This shaft turns a spray tool half a turn each way at 360 degrees/s, with up to 1.1 N m. Heights are from the top face of its upper bearing.

- Bearings: two angular-contact, 12 mm bore, with a spacer; together they fill 0 to -23. An M12 x 1 locknut, 8 mm high, clamps them from above.
- Above: a sensor disc, 8 mm bore, from 10 to 20, set screw at 16. A motor coupling, 8 mm bore, starts at 21, set screw at 27; the motor's own shaft ends at 37.
- Below: the housing ends at -25, with a 24 mm opening. A split clamp, 12 mm bore, grips from -90 to -134. Its two side screws, at -101.5 and -122.5, stand 90 degrees from the upper set screws, counter-clockwise seen from above, and fix the tool's angle.

In a crash two drives, 170 N each and at right angles, push the nozzle, at -406, sideways with 240 N. The shaft must not stay bent. 200 a year.

The crash decides. The weakest section is the 12 mm shank just under the housing, at -28. The nozzle is 378 mm below it, so 240 N gives 91 N m, and on 170 mm³ that is 535 MPa. Normalised carbon steel would yield. I take 42CrMo4 bar, bought quenched and tempered, turn it and plate it with nickel.

A 15 mm collar carries the lower bearing. It passes through the housing's opening and runs into the shank with a 3 mm long taper, which avoids a sharp step at the most loaded place. Above the bearing seat's relief groove come the M12 x 1 thread and an 8 mm spigot that ends at 34, clear of the motor's shaft.

Two flats are milled. The upper one takes the set screws of disc and coupling. The lower one, 38 mm long and 90 degrees round, takes the clamp's side screws, so the tool always returns to the same angle to the disc.

The model, in build123d:

```python
"""R shaft. Quenched and tempered: a crash of two belt drives, 240 N at the nozzle, bends it with 535 MPa. The lower flat clocks the tool to the index disc."""

from build123d import *

def pm(half, middle=0):
    """The two values that lie half to each side of middle."""
    return (middle - half, middle + half)


LEAD_IN = 0.5
SHAFT_D = 8
SHAFT_FLAT = 3.5
BEARING_W = 8
SPIGOT_Z = (10, 34)
R_BEARING_TOP = 35
R_BLOCK_H = 25
R_SPACER = 7
R_SHAFT_D = 12
CLAMP_Z = -77
CLAMP_H = 44
CLAMP_FLAT = 5.5
CUT = Mode.SUBTRACT


def outline(points):
    """A sketch through points (a, b) or (a, b, corner radius)."""
    with BuildSketch() as sketch:
        with BuildLine():
            Polyline(*[p[:2] for p in points], close=True)
        make_face()
        for a, b, radius in (p for p in points if len(p) > 2):
            fillet(sketch.vertices().sort_by_distance((a, b, 0))[0], radius)
    return sketch.sketch


def block(x, y, z, mode=Mode.ADD):
    with Locations((sum(x) / 2, sum(y) / 2, sum(z) / 2)):
        Box(*(abs(b - a) for a, b in (x, y, z)), mode=mode)


def turned(profile, mode=Mode.ADD):
    """Revolves a profile of (radius, z) about Z."""
    revolve(Plane.XZ * outline(profile), Axis.Z, mode=mode)


R_BEARING_SPAN = 2 * BEARING_W + R_SPACER


def spindle_top(d, span):
    """Above the shoulder: bearing journal, fine thread for the locknut, spigot for the coupling"""
    r = d / 2
    return [(r, -span), (r, -2.5), (r - 0.8, -2.5), (r - 0.8, -0.5), (r, -0.5), (r, SPIGOT_Z[0] - 0.6), (r - 0.6, SPIGOT_Z[0]), (SHAFT_D / 2, SPIGOT_Z[0]),
            (SHAFT_D / 2, SPIGOT_Z[1] - LEAD_IN), (SHAFT_D / 2 - LEAD_IN, SPIGOT_Z[1]), (0, SPIGOT_Z[1])]


SHAFT_END, R_COLLAR = CLAMP_Z - CLAMP_H / 2 - R_BEARING_TOP, 7.5
R_SHAFT_FOOT = [(R_SHAFT_D / 2 - LEAD_IN, SHAFT_END), (R_SHAFT_D / 2, SHAFT_END + LEAD_IN), (R_SHAFT_D / 2, -R_BLOCK_H - 3), (R_COLLAR, -R_BLOCK_H), (R_COLLAR, -R_BEARING_SPAN)]
CLAMP_FLAT_Z = (SHAFT_END, SHAFT_END + CLAMP_H - 6)


def spigot_flat():
    block(pm(5), (SHAFT_FLAT, 5), (SPIGOT_Z[0] + 2, SPIGOT_Z[1]), CUT)


with BuildPart() as shaft:
    turned([(0, SHAFT_END), *R_SHAFT_FOOT, *spindle_top(R_SHAFT_D, R_BEARING_SPAN)])
    spigot_flat()
    block((-R_SHAFT_D, -CLAMP_FLAT), pm(5), CLAMP_FLAT_Z, CUT)

result = shaft.part
```
